- Lies between a clamping screw and the sliding quill that the screw locks.
- The quill is ground steel, 42 mm in diameter, and must not be marked: it slides in a close bore.
- The screw is M10 and comes straight down onto the quill through a tapped hole in the barrel, core diameter 8.5 mm. The pad is dropped in through this hole.
- A hand lever turns the screw; clamping force about 2 kN.
- Used many times a day, by feel.
- 300 a year.

A steel screw end turning on the quill would raise a burr, and the quill would then jam in its bore. The pad has to be softer than the quill and take the screw's rubbing itself.

Brass does both. It beds a little to the quill's curve with use. Over the full face, which is 7.5 mm across inside its chamfer, 2 kN is about 45 MPa, which brass carries without spreading into the thread.

Its diameter is 8.3 mm, so it drops through the 8.5 mm core of the thread with 0.2 to spare. Two millimetres of thickness is enough to spread the load and takes little of the screw's thread. Both rims have a 0.4 mm chamfer, so it can go in either way up. It is turned and parted off from bar, then tumbled.

The part in CadQuery (millimetres):

```python
"""Tail lock pad."""

import cadquery as cq

LOCK_PAD_T = 2
PITCH = {3: 0.5, 4: 0.7, 5: 0.8, 6: 1, 8: 1.25, 10: 1.5, 12: 1.75, 14: 2, 16: 2}


def core(d):
    """The tap drill of a coarse thread."""
    return round(d - PITCH[d] + 0.01, 1)


d = core(10) - 0.2
length = LOCK_PAD_T

result = (
    cq.Workplane("XY")
    .circle(d / 2)
    .extrude(length)
    .faces("<Z or >Z")
    .edges()
    .chamfer(0.4)
)
```
